A tailstock spindle is locked by a screw from the side, turned by a small ball lever. Design the screw.

Take distances from the spindle's axis. The housing has an M6 thread from 8 to 18.5 mm out, where its flat outer face lies. The screw presses on a flat of the spindle, 7.4 mm out and 6 mm wide, with about 1,500 N. The flat slides under it, so the tip must not leave a burr that jams in the thread when the screw is withdrawn.

The lever stands at right angles to the screw. It has an M6 thread, 9 mm long with a 2 mm neck, an 8 mm shank that seats on its shoulder, and a 12.5 mm ball. The user puts 40 N on the ball, 30.5 mm from the screw's axis. Keep the ball at least 8 mm clear of the housing face, for fingers.

Quantity: 2,000 a year, used wet with coolant.

The hand gives 40 x 30.5 = 1,220 N mm. That asks for a tough screw, so I turn it from tempered 42CrMo4 bar and nickel plate it against coolant.

The tip is 3.5 mm across and flat. It presses with 1,500 / 9.6 = 156 N/mm², fits within the 6 mm flat, and is smaller than the thread's core, so a slightly spread tip still comes out.

The length under the head is 22 mm. When locked, the lever's axis is then 34.9 mm from the spindle's axis, and the ball clears the housing by about 10 mm.

The head is 14 mm across and 11 mm long, cross-drilled and tapped M6 right through. A spot face of 8.5 mm, 5.5 mm from the screw's axis, gives the lever's shoulder a flat seat on the round head. Under the head a neck of 4.6 mm gives the threading tool its run-out; in torsion it sees about 64 N/mm².

The model, in CadQuery:

```python
"""Lock screw. Z runs outward along its axis from 0 under the head; when locked, the spindle's axis is at Z = -29.4."""

import cadquery as cq

LOCK_D = 6
LOCK_L = 22
LOCK_HEAD_D, LOCK_HEAD_L = 14, 11
TIP_D, TIP_L, NECK_D, NECK_W = 3.5, 1.5, 4.6, 2
SEAT_D = 8.5
HANDLE_SEAT = 5.5
CHAMFER = 0.5

half = [
    (0, -LOCK_L),
    (TIP_D / 2, -LOCK_L),
    (TIP_D / 2, TIP_L - LOCK_L),
    (LOCK_D / 2, TIP_L - LOCK_L + (LOCK_D - TIP_D) / 2),
    (LOCK_D / 2, -NECK_W),
    (NECK_D / 2, -NECK_W),
    (NECK_D / 2, 0),
    (LOCK_HEAD_D / 2 - CHAMFER, 0),
    (LOCK_HEAD_D / 2, CHAMFER),
    (LOCK_HEAD_D / 2, LOCK_HEAD_L - CHAMFER),
    (LOCK_HEAD_D / 2 - CHAMFER, LOCK_HEAD_L),
    (0, LOCK_HEAD_L),
]

screw = (
    cq.Workplane("XZ")
    .polyline(half)
    .close()
    .revolve(360, (0, 0), (0, 1))
    .copyWorkplane(cq.Workplane("YZ", origin=(LOCK_HEAD_D / 2, 0, LOCK_HEAD_L / 2)))
    .cboreHole(LOCK_D, SEAT_D, LOCK_HEAD_D / 2 - HANDLE_SEAT)
)

result = screw
```
